- Ties the front ends of two parallel frame tubes together, under a vehicle's deck.
- Datum: middle of the vehicle and the tubes' common axis height.
- Tubes: 25 mm outside diameter, running fore and aft, axes 190 mm left and right of the middle.
- The bar's axis lies at the same height as theirs. The deck's underside is 12.5 mm above it and must not be touched.
- Just ahead of the bar, each tube carries an upright whose top is 86 mm above the axis. Someone leaning on one upright pushes it sideways with 200 N.
- Outdoors, dry. One a year.

A sideways push on one upright twists its tube, and the bar resists by bending: 200 N × 86 mm = 17 N m. A 20 x 1.5 mm tube has a section modulus of 375 mm³, so it sees 46 MPa. Plain S235 is ample and welds easily.

The diameter follows from the deck. A 25 mm bar would just touch its underside; 20 mm leaves 2.5 mm. It is also narrower than the frame tubes, so the weld runs on their sides and not over their tops.

The bar is cut from stock tube. Both ends are coped to 25 mm so that they fit closely round the tubes. Over the tips of the copes it is 364 mm long, against 355 mm clear between the tubes.

The model, in CadQuery:

```python
"""Front bar. z runs along it, toward the vehicle's left; x is forward."""

import cadquery as cq

SIDES = (-1, 1)  # right, left
SEAT_Y = 190
SEAT_D = 25
TUBE_WALL = 1.5
FRONT_BAR_D = 20

FRONT_BAR_HALF = SEAT_Y - 8

tube = (
    cq.Workplane("XY")
    .circle(FRONT_BAR_D / 2)
    .circle(FRONT_BAR_D / 2 - TUBE_WALL)
    .extrude(FRONT_BAR_HALF, both=True)
)

seats = (
    cq.Workplane("YZ")
    .pushPoints([(0, s * SEAT_Y) for s in SIDES])
    .circle(SEAT_D / 2)
    .extrude(FRONT_BAR_D, both=True)
)

result = tube.cut(seats)
```
